- Closes the top of a tubular motor cover after the motor's leads have been soldered through it.
- The cover is an aluminium tube, 42 mm outside, with an M39 x 1 inside thread that runs 5.5 mm down from its top edge.
- Inside, the nut of a side-mounted socket reaches up to 5.1 mm below that edge.
- The leads must not be twisted when it goes on.
- Loads: a hand that lifts the motor unit by it, 4.5 N.
- Dry bench use with some splashes; it comes off with the motor before steam sterilising.
- It should match the black cover.
- 300 a year.

With almost no load, the fit to the tube decides everything. I turn the cap from 6061 bar and anodise it black, so that it matches its neighbour and has the same thermal growth.

The socket's nut limits how deep it may go, so the threaded plug is 5 mm long and just clears it. A relief of 37.5 mm diameter, 1.2 mm long, behind the thread lets the shoulder close flat on the tube's edge. Above it a 42 mm disc, only 1 mm thick, continues the cover's outside, with a 0.6 mm chamfer.

No lead or socket is fixed to the cap, so it can turn freely after soldering. It has no slot or flats, so the hand has little but its face to turn it by. It has no gasket either, which suits splashes but not steam.

CAD program (FreeCAD, mm):

```python
"""Motor cap."""

import FreeCAD as App
import Part
from FreeCAD import Vector

COVER_D = 42
COVER_THREAD = (39, 1, 0, 7)
MOTOR_CAP = [(COVER_THREAD[0], -5, 0.6), (COVER_THREAD[0], 0), (COVER_D, 0), (COVER_D, 1, 0.6)]
MOTOR_CAP_RELIEF = (37.5, -1.2, 0)


def cylinder(d, z0, z1):
    """A cylinder on the Z axis, from z0 up to z1."""
    return Part.makeCylinder(d / 2, z1 - z0, Vector(0, 0, z0))


def chamfer_end(shape, z, size):
    """Chamfer the rim of a cylinder at height z."""
    rim = [e for e in shape.Edges if abs(e.CenterOfMass.z - z) < 1e-4]
    return shape.makeChamfer(size, rim)


(thread_d, bottom, thread_edge), (_, seat), _, (cover_d, top, cover_edge) = MOTOR_CAP
relief_d, z0, z1 = MOTOR_CAP_RELIEF

thread = chamfer_end(cylinder(thread_d, bottom, seat), bottom, thread_edge)
relief = cylinder(thread_d + 2, z0, z1).cut(cylinder(relief_d, z0, z1))
cover = chamfer_end(cylinder(cover_d, seat, top), top, cover_edge)

cap = thread.cut(relief).fuse(cover).removeSplitter()

result = cap
Part.show(result)
```
